A sprung drive unit slides on two upright guide rods in a pallet truck's chassis. This deck holds the right-hand rod. x is from the truck's centre, y = 0 at the body's rear face with the front negative, z from the floor.

**Rod:** at (255, -205). Its neck is 22 mm, under a 90° cone that widens upward to 48 mm. An M20 nut pulls it down from below. It must stand parallel to its twin, 510 mm away on another deck.

**Chassis:** a bulkhead, x 222 to 228, ends at z 280 and carries the deck. Back wall's front face at y -6.35, with a slot 36.2 mm wide at x 382. Side wall's inside at x 423.65, front edge at y -221. Stay below z 305, where the unit comes down.

**Load on the rod:** 2.8 kN upward, and 0.44 kN m fore and aft in a laden stop. 300 a year.

The rod is a cantilever, so the deck has to hold its foot against 0.44 kN m without letting it rock. I take 19.05 mm S235 plate, laser-cut and welded to bulkhead, side wall and back wall. Its top comes to z 299, 6 mm under the limit.

A cone seat holds the rod without play. The hole is 22 mm with a 90° countersink to 40 mm. That is 9 mm deep and leaves 10 mm of straight bore for the neck.

Welding would pull a finished seat out of line. So the hole is reamed and countersunk afterwards, from above, in one jig that spans both decks. That is what makes the rods parallel.

A 36 mm tenon enters the back wall's slot and places the deck for welding. The inner edge overhangs the bulkhead by 6 mm, and the outer edge stops 6 mm short of the wall's front; both leave a corner for the weld. The front outer corner is cut off at a slant.

CAD program (build123d, mm):

```python
"""Spring deck. x and y are the truck's; z = 0 is the deck's underside, 280 mm above the floor."""

from build123d import *

T6 = 6.35
T19 = 19.05
BODY_HALF, SIDE_DEPTH = 430, 221
INNER_X = BODY_HALF - T6
DRIVE_Y = -205
BULKHEAD_X = 222
BULKHEAD_Y = -250
SPRING_X = 255
ROD_HOLE = 22
ROD_SEAT_D = 40


def outline(points, radius=0, mode=Mode.ADD):
    """A polygon, with rounded corners if a radius is given."""
    turn = sum(a[0] * b[1] - b[0] * a[1] for a, b in zip(points, [*points[1:], points[0]]))
    face = Face(Wire.make_polygon(points if turn > 0 else points[::-1]))
    return add(face.fillet_2d(radius, face.vertices()) if radius else face, mode=mode)


DECK_TENON = (382, 36)


def tenon(at, ys):
    outline([(at[0] + i * at[1] / 2, y) for i, y in ((-1, ys[0]), (1, ys[0]), (1, ys[1]), (-1, ys[1]))])


with BuildPart() as deck:
    with BuildSketch():
        outline([(BULKHEAD_X - 6, -T6), (INNER_X, -T6), (INNER_X, -SIDE_DEPTH + 6), (300, BULKHEAD_Y), (BULKHEAD_X - 6, BULKHEAD_Y)])
        tenon(DECK_TENON, (-T6, 0))
    extrude(amount=T19)
    with Locations((SPRING_X, DRIVE_Y, T19)):
        CounterSinkHole(ROD_HOLE / 2, ROD_SEAT_D / 2, T19, 90)

result = deck.part
```
